Each end of a magnetic slider needs a bearing on a polished steel tube of 26.4 mm, running greased at up to 500 mm/s with 1.2 kg on top. The slider's bore is 36 mm. The space starts at the face of the magnet stack and ends 14.55 mm further out at a flat washer; within it there must also be room for a felt grease ring, 33 mm outside, 25.6 mm inside and 3 mm thick, lying against that washer and pressing out any end play. Screw holes break through the slider's bore 5 mm from the stack. The magnets' yokes have a bore of 27.4 mm and 0.1 mm of sideways freedom in the slider, and must stay off the tube. We make 6,000 a year.

The bearing decides how close the magnets come to the tube, so bore and outside are turned in one chucking from acetal tube. A moulded wall this thick, 4.7 mm, would shrink unevenly.

The outside is 35.94 mm and the bore 26.6 mm. The slider can then shift 0.13 mm on the tube. Add the yokes' own 0.1 mm, and 0.27 mm of their 0.5 mm clearance is still left.

The length is 14.4 mm. The outer 2.4 mm is a 33 mm pocket for the felt. With 0.15 mm of end play the pocket offers 2.55 mm to a 3 mm ring, so the felt is always squeezed and takes up the play. The remaining 12 mm, less a small chamfer at each end, bears on the tube.

A relief 6 mm wide and 33.5 mm in diameter is centred 5 mm from the stack. It leaves 1.25 mm of space where the screw holes open into the bore.

The part in OpenSCAD (millimetres):

```openscad
// Slider wear ring.

$fn = 180;

EDGE_BREAK = 0.3;
MAGNETS = 4;
MAGNET_T = 4;
YOKE_T = 2.8;
POLE_PITCH = MAGNET_T + YOKE_T;
STACK_L = MAGNETS * POLE_PITCH + YOKE_T;
SLIDER_BORE = 36;
LOAD_PITCH_X = 40;
BUSH_D = SLIDER_BORE - 0.06;
BUSH_BORE = 26.6;
BUSH_L = 14.4;
BUSH_RELIEF_D = 33.5;  // behind the load holes: a screw that is too long stops in its thread 0.8 short of the ring
BUSH_RELIEF_W = 6;
BUSH_RELIEF_Z = (LOAD_PITCH_X - STACK_L - BUSH_RELIEF_W) / 2;
WIPER_D = 33;
WIPER_SEAT_DEPTH = 2.4;

module bush() {
    seat_z = BUSH_L - WIPER_SEAT_DEPTH;
    rotate_extrude()
        polygon([
            [BUSH_BORE / 2 + EDGE_BREAK, 0],
            [BUSH_D / 2 - EDGE_BREAK, 0],
            [BUSH_D / 2, EDGE_BREAK],
            // relief behind the load holes
            [BUSH_D / 2, BUSH_RELIEF_Z],
            [BUSH_RELIEF_D / 2, BUSH_RELIEF_Z],
            [BUSH_RELIEF_D / 2, BUSH_RELIEF_Z + BUSH_RELIEF_W],
            [BUSH_D / 2, BUSH_RELIEF_Z + BUSH_RELIEF_W],
            [BUSH_D / 2, BUSH_L - EDGE_BREAK],
            [BUSH_D / 2 - EDGE_BREAK, BUSH_L],
            // wiper seat
            [WIPER_D / 2, BUSH_L],
            [WIPER_D / 2, seat_z],
            [BUSH_BORE / 2 + EDGE_BREAK, seat_z],
            [BUSH_BORE / 2, seat_z - EDGE_BREAK],
            [BUSH_BORE / 2, EDGE_BREAK]
        ]);
}

bush();
```
